- Covers the greased cam chamber in the middle of a three-jaw gripper's front face, to keep chips out.
- Sits in a round recess 43.6 across and 1 deep, and must not stand above it.
- The chamber under it is 26 across. The cam comes within 0.45 of the recess's floor level.
- Three jaws at 120° slide 0.3 below that level. Their raised finger pads, 10 wide, come in to 22 from the axis, with a 0.5 radius at the foot.
- Three M3 countersunk screws on a 34.5 circle, midway between the jaws, heads 6 across. The tapped holes have a mouth 4.8 across.
- It carries no working load, only knocks and cleaning.
- Dry indoor use, no paint that could flake into the grease.
- 2,000 a year; a stamping die is ruled out.

With no load to carry and a recess 1 mm deep, a flat piece of 1 mm sheet does the job. Stainless 304 needs no coating. It's laser-cut, then the holes are drilled to size and countersunk in a jig, and the edges are tumbled.

The disc is 43 across, which leaves 0.3 mm all round in the recess. A full circle would reach R21.5, only 0.5 mm from the closed jaws' pads and level with the start of their foot radius. Three flats at R20.5 open that gap to 1.5 mm. They also show which way round the plate goes.

An M3 head is deeper than the sheet. The holes are therefore 4.8 across with a 90° sink to 6.2. The head bears within the upper 0.7 mm of the sheet and the rest of its cone passes into the chamfered mouth of the tapped hole, so the screws finish flush.

The model, in build123d:

```python
"""Centre plate."""

from math import cos, radians, sin
from build123d import *

JAW_ANGLES = (60, 180, 300)
BOLT_ANGLES = (0, 120, 240)
PLATE_D = 43
PLATE_T = 1
PLATE_FLAT = 20.5
SCREW_CIRCLE = 34.5
SINK_D = 6.2
SCREW_R = SCREW_CIRCLE / 2
SCREW_HOLE = 4.8


def polar(radius, angle, z=0):
    return Vector(radius * cos(radians(angle)), radius * sin(radians(angle)), z)


with BuildPart() as plate:
    with BuildSketch():
        Circle(PLATE_D / 2)
        with PolarLocations(PLATE_FLAT, 3, JAW_ANGLES[0]):
            Rectangle(PLATE_D, PLATE_D, align=(Align.MIN, Align.CENTER), mode=Mode.SUBTRACT)
    extrude(amount=PLATE_T)
    with Locations(*[polar(SCREW_R, a, PLATE_T) for a in BOLT_ANGLES]):
        CounterSinkHole(SCREW_HOLE / 2, SINK_D / 2, counter_sink_angle=90)

result = plate.part
```
